The outer end of each track's drive shaft runs in a sealed 6004 bearing (20 x 42 x 12 mm). This part holds that bearing in a 5 mm steel side plate, whose hole can be cut to suit.

Measure from the plate's outer face. The bearing reaches from 6 mm inside to 6 mm outside. The toothed pulley turns 9 mm inside, and a 27 mm washer turns with the shaft just beyond the bearing. A cover leaves an 80 mm opening round the shaft.

The shaft's shoulder decides where the bearing sits along the axis, and welded frames vary. The seat must also line up with the gearbox on the far wall. Peak belt pull is 3.3 kN; assume all of it comes here. Mud and rain reach the outside. We need 120 a year.

The shaft already places the bearing along its axis, so a shoulder in the seat would fight it whenever the frame is a little off. I leave the bore plain at 42.04 mm and bond the outer ring where it ends up.

The boss is turned from S235 bar, which welds well to the plate. The body is 52 mm in diameter, so about 5 mm of wall surrounds the ring. The full 3.3 kN on 42 x 12 mm is only 6.5 MPa. A 56 mm flange, 3 mm thick, rests on the plate's outer face and sets the depth before welding.

The boss is 14 mm long. Its outer end is level with the bearing, clear of the turning washer, and its inner end stops 1 mm short of the pulley. The seat is bored after welding, in line with the gearbox's pilot, because welding would pull a finished bore out of line. The program shows it finished; on the lathe the bore stops at 40 mm, which leaves 1 mm a side for that cut.

CAD program (FreeCAD, mm):

```python
"""Bearing boss. Its seat has no shoulder: the outer ring goes where the shaft puts it, and is bonded there with retaining compound.

z runs outward from the bearing's inner end; the plate's outer face lies at z = 6."""

import FreeCAD as App
import Part
from FreeCAD import Vector

ROLLER_W = 72
BEAM = (80, 40, 3)  # wide, high, wall
PLATE_T = 5
COVER_Y = BEAM[0] / 2 + PLATE_T  # outer face of the side plate, from the middle of the belt
PULLEY_BEARING = (20, 42, 12, 27)
PULLEY_SEAT = PULLEY_BEARING[1] + 0.04
PULLEY_HUB = 3


def turned(*profile):
    """A piece turned about z from its half section, (r, z) by (r, z)."""
    points = [Vector(x, 0, z) for x, z in profile]
    section = Part.Face(Part.makePolygon(points + points[:1]))
    return section.revolve(Vector(0, 0, 0), Vector(0, 0, 1), 360)


BEARING_BOSS_D, BOSS_FLANGE = 52, (56, 3)

seat, w, r = PULLEY_SEAT / 2, PULLEY_BEARING[2], BEARING_BOSS_D / 2
flange, plate = BOSS_FLANGE[0] / 2, COVER_Y - ROLLER_W / 2 - PULLEY_HUB

result = turned((seat, -2), (r, -2), (r, plate), (flange, plate), (flange, plate + BOSS_FLANGE[1]), (r, plate + BOSS_FLANGE[1]), (r, w - 1), (r - 1, w), (seat + 0.5, w), (seat, w - 0.5))
Part.show(result)
```
